Grippers of up to 10 kg are fixed to the lower end of a robot's hollow shaft, 20 mm outside and 14 inside, by means of this part, of which 400 are needed a year. Up from the shaft's end, the tool's face must lie at 4 mm, so that the tool centres on the shaft itself; a snap ring 1.2 mm thick and 22.7 across sits with its top at 5.5 mm, the shaft has a 4 mm cross hole at 15.5 mm, and a 25 mm stop sleeve stands on this part at 21 mm. The tool brings four M5 screws and a 5 mm pin on a 31.5 mm circle, with peak loads of 540 N along the shaft, 160 N sideways and 16 N m about it, and it must come back to the same angle after removal without play.

Three things share the work. The collar hangs on the snap ring, in a 24 mm recess, so a loose screw cannot drop the tool. A 1.5 mm slit and an M4 clamp screw take out the play. An M6 screw with a 4 mm dog point enters the shaft's cross hole and fixes the angle; alone it would take 16 / 0.010 = 1.6 kN, or 127 MPa in shear.

The collar is 17 mm high and 45 in diameter, which leaves 4.25 mm of metal outside the M5 threads. These are 7 mm deep and the pin hole is 6. Clamp and dog screws lie higher, 11.5 mm above the tool's face, on opposite sides. The clamp screw's seat is open to the outside for the key.

It is turned from C45, then drilled, slit and chrome plated against wear from changing tools. A shallow groove runs round it near the top.

The model, in CadQuery:

```python
"""Tool collar. Its zero is the tool's face, 4 mm up from the shaft's end."""

import math
import cadquery as cq

PITCH = {3: 0.5, 4: 0.7, 5: 0.8, 6: 1, 12: 1.75}
TAP_DRILL = {3: 2.5, 4: 3.3, 5: 4.2, 6: 5}
CLEAR = {3: 3.4, 4: 4.5, 5: 5.5, 6: 6.6}
TAP_RUN_OUT = 4  # pitches drilled beyond a blind thread


def ring_of(pcd, angles):
    return [(pcd / 2 * math.cos(math.radians(a)), pcd / 2 * math.sin(math.radians(a))) for a in angles]


def evenly(count, start=0):
    return [start + 360 * k / count for k in range(count)]


QUILL_D = 20
TOOL_COLLAR = dict(d=45, h=17, m=4, at=18, seat=3.5, seat_w=8, level=11.5, groove=(14.5, 0.9, 0.4))
TOOL_PCD = 31.5
TOOL_FACE = dict(screws=ring_of(TOOL_PCD, evenly(4, 45)), m=5, depth=7, pin=ring_of(TOOL_PCD, [90]), pin_d=5, pin_depth=6)
TOOL_RING = dict(recess_d=24, recess=1.5)  # snap ring SW 20, on which the collar hangs
DOG_SCREW = dict(m=6)  # ISO 4028; its point enters the quill's wall and clocks the collar
COLLAR_SLIT = 1.5


def chamfered(points):
    """The corners of a half section (r, z) or (r, z, chamfer), with each chamfer drawn out."""
    drawn = []
    for before, p, after in zip(points[-1:] + points[:-1], points, points[1:] + points[:1]):
        if len(p) == 2:
            drawn.append(p)
        else:
            drawn += [tuple(p[i] + (q[i] - p[i]) * p[2] / math.dist(p[:2], q[:2]) for i in (0, 1)) for q in (before, after)]
    return drawn


def bore(body, plane, points, d, depth):
    return body.cut(cq.Workplane(plane).pushPoints(points).circle(d / 2).extrude(-depth))


def tapped(body, plane, points, m, depth, through=False):
    body = bore(body, plane, points, m, depth)
    if not through:
        body = bore(body, plane, points, TAP_DRILL[m], depth + TAP_RUN_OUT * PITCH[m])
    return body


CENTRE = [(0, 0)]


def collar_section(c):
    r, recess_r, recess = c["d"] / 2, TOOL_RING["recess_d"] / 2, TOOL_RING["recess"]
    z, wide, deep = c["groove"]
    line = [(r, z), (r - deep, z), (r - deep, z + wide), (r, z + wide)]
    return [(QUILL_D / 2, c["h"], 0.5), (QUILL_D / 2, recess, 0.1), (recess_r, recess), (recess_r, 0), (r, 0, 1), *line, (r, c["h"], 0.5)]


# planes of the faces, with their normals pointing out of the metal
UNDERSIDE = cq.Plane(origin=(0, 0, 0), xDir=(1, 0, 0), normal=(0, 0, -1))
DOG_FACE = cq.Plane(origin=(-TOOL_COLLAR["d"] / 2, 0, TOOL_COLLAR["level"]), xDir=(0, 1, 0), normal=(-1, 0, 0))


def clamp_collar(c):
    seat = cq.Plane(origin=(c["at"], c["seat"], c["level"]), xDir=(1, 0, 0), normal=(0, 1, 0))
    body = (
        cq.Workplane("XZ")
        .polyline(chamfered(collar_section(c)))
        .close()
        .revolve(360, (0, 0), (0, 1))
    )
    body = body.cut(cq.Workplane("XY").box(c["d"], COLLAR_SLIT, c["h"], centered=(False, True, False)))
    # the head's seat, open to the outside
    body = body.cut(cq.Workplane(seat).center(c["d"] / 2, 0).slot2D(c["d"] + c["seat_w"], c["seat_w"]).extrude(c["d"]))
    body = bore(body, seat, CENTRE, CLEAR[c["m"]], c["seat"])
    return tapped(body, seat, CENTRE, c["m"], c["d"], through=True)


collar = clamp_collar(TOOL_COLLAR)
collar = tapped(collar, UNDERSIDE, TOOL_FACE["screws"], TOOL_FACE["m"], TOOL_FACE["depth"])
collar = bore(collar, UNDERSIDE, TOOL_FACE["pin"], TOOL_FACE["pin_d"], TOOL_FACE["pin_depth"])
collar = tapped(collar, DOG_FACE, CENTRE, DOG_SCREW["m"], TOOL_COLLAR["d"] / 2, through=True)

result = collar
```
